First reduction gear of a small RC servo, free on a fixed 1.0 mm steel pin. Heights from the servo's underside.
- Below: a thrust face 2.6 mm across at 15.63. Above: another gear on the same pin, from 18.80.
- Driven by a brass pinion: 8 teeth, module 0.3, 20°, shift +0.5, tips 3.2 mm, from 15.6 to 16.8; centres 7.2, ratio 5:1, backlash 0.05.
- Drives an acetal wheel: 48 teeth, module 0.25, 25°, shift −0.96, tips 11.96, from 16.75 to 18.55; centres 7.2, ratio 48:11, backlash 0.04. That wheel can sink to 16.65.
- End play 0.2, shared with the gear above, which can itself rise to 18.87. Stall torque 7.4 mN m, about 2,800 rpm, greased, in air of any humidity.
- Quantity: 100,000 a year.

This gear meets brass on one side and acetal on the other. Plain nylon runs well on both, and acetal on acetal wouldn't. Moulding gives wheel and pinion in one piece, and both sets of teeth and the bore come from the same mould half, so they run true.

The wheel has 40 teeth and is 0.8 mm thick. Lifted by the full end play its top reaches 16.63, just under the acetal wheel at its lowest, so it can't be thicker. The 11-tooth pinion, 3.36 over the tips, leaves a rim of 0.64 mm round the 1.03 bore, 1.2 times the tooth depth.

Nylon swells in room air. I therefore mould the wheel 0.5% small, 12.24 mm over the tips, and condition it to size before it is fitted. Three gate marks lie sunk 0.25 mm in the underside, outside the thrust face.

The part in build123d (millimetres):

```python
"""First gear. The rim under its pinion is 1.2 times as thick as the teeth are deep.
Here z = 0 is the gear's own underside, which lies 15.7 above the servo's."""

import math
from collections import namedtuple
from build123d import *

END_PLAY = 0.2
CLEAR = 0.2
Stage = namedtuple("Stage", "module pinion wheel pressure_angle centres shift pinion_tip wheel_tip backlash")
PIN_CENTRES = 7.2
TIP_CLEARANCE = 0.25
STAGE_1 = Stage(0.3, 8, 40, 20, PIN_CENTRES, 0.5, 3.2, 12.3, 0.05)
STAGE_2 = Stage(0.25, 11, 48, 25, PIN_CENTRES, 0.3, 3.36, 11.96, 0.04)
NYLON_SWELL = 0.005  # the first wheel is moulded so much smaller, and swells to its size as it is conditioned
GEAR_PLAY = 0.03
PIN_D = 1
GEAR_GAP = 0.25
GEAR_1_Z = 15.7
WHEEL_1_W = 0.8
WHEEL_2_W = 1.8
GATES = 3
GATE_SINK = 0.25
GATE_RECESS_D = 1.4
GATE_CIRCLE_1 = 5
GEAR_2_Z = GEAR_1_Z + WHEEL_1_W + GEAR_GAP
GEAR_3_Z = GEAR_2_Z + WHEEL_2_W + GEAR_GAP
GEAR_1_TOP = GEAR_3_Z - END_PLAY / 3
GEAR_BORE = PIN_D + GEAR_PLAY
UP = (Align.CENTER, Align.CENTER, Align.MIN)


def involute(angle):
    return math.tan(angle) - angle


def teeth(stage, count, shift, tip_d, mate_tip_d, turn):
    """Involute teeth whose flanks blend into one full arc at the root; one of them points along the angle turn."""
    module, alpha = stage.module, math.radians(stage.pressure_angle)
    base_r, tip_r = module * count / 2 * math.cos(alpha), tip_d / 2
    root_r = stage.centres - mate_tip_d / 2 - module * TIP_CLEARANCE
    half_at_base = (math.pi / 2 + 2 * shift * math.tan(alpha) - stage.backlash / module / 2) / count + involute(alpha)

    def pressure(r):
        return math.acos(min(base_r / r, 1))

    def half(r):
        return math.degrees(half_at_base - involute(pressure(r)))

    def arc_bottom(r):
        """The lowest radius of the arc that is tangent to both flanks of a gap at r."""
        gap = math.pi / count - math.radians(half(r))
        return r * (math.cos(gap) - math.sin(gap) * math.tan(math.pi / 4 - (gap + pressure(r)) / 2))

    def point(r, angle):
        return Vector(r, 0).rotate(Axis.Z, angle)

    foot_r = root_r
    for halving in range(1, 25):
        foot_r += math.copysign(module / 2 ** halving, root_r - arc_bottom(foot_r))
    start_r = max(base_r, foot_r)
    radii = [start_r + (tip_r - start_r) * (k / 4) ** 1.5 for k in range(5)]
    pitch = 360 / count
    with BuildSketch() as plan:
        with BuildLine():
            for middle in (turn + k * pitch for k in range(count)):
                for side in (-1, 1):
                    Spline([point(r, middle + side * half(r)) for r in radii])
                    if foot_r < base_r:
                        Line(point(foot_r, middle + side * half(base_r)), point(base_r, middle + side * half(base_r)))
                ThreePointArc(point(tip_r, middle - half(tip_r)), point(tip_r, middle), point(tip_r, middle + half(tip_r)))
                ThreePointArc(point(foot_r, middle + half(start_r)), point(root_r, middle + pitch / 2), point(foot_r, middle + pitch - half(start_r)))
        make_face()
    return plan.sketch


def pinion_teeth(stage, toward):
    """A stage's pinion, with a tooth toward its wheel."""
    return teeth(stage, stage.pinion, stage.shift, stage.pinion_tip, stage.wheel_tip, toward)


def wheel_teeth(stage, toward):
    """A stage's wheel, shifted to suit the centre distance, with a gap toward its pinion."""
    alpha, mean_count = math.radians(stage.pressure_angle), (stage.pinion + stage.wheel) / 2
    working_angle = math.acos(stage.module * mean_count * math.cos(alpha) / stage.centres)
    shift = (involute(working_angle) - involute(alpha)) * mean_count / math.tan(alpha) - stage.shift
    return teeth(stage, stage.wheel, shift, stage.wheel_tip, stage.pinion_tip, toward + 180 / stage.wheel)


def gate_recesses(circle_d):
    """Sinks the gate marks into the underside of a wheel."""
    with PolarLocations(circle_d / 2, GATES):
        Cone(GATE_RECESS_D / 2 + GATE_SINK / 2, GATE_RECESS_D / 2, GATE_SINK, align=UP, mode=Mode.SUBTRACT)


with BuildPart() as gear:
    extrude(wheel_teeth(STAGE_1, 180).scale(1 - NYLON_SWELL), WHEEL_1_W)
    extrude(pinion_teeth(STAGE_2, 180), GEAR_1_TOP - GEAR_1_Z)
    with Locations((0, 0, GEAR_1_TOP - GEAR_1_Z)):
        CounterSinkHole(GEAR_BORE / 2, (GEAR_BORE + CLEAR) / 2, counter_sink_angle=60)
    gate_recesses(GATE_CIRCLE_1)

result = gear.part
```
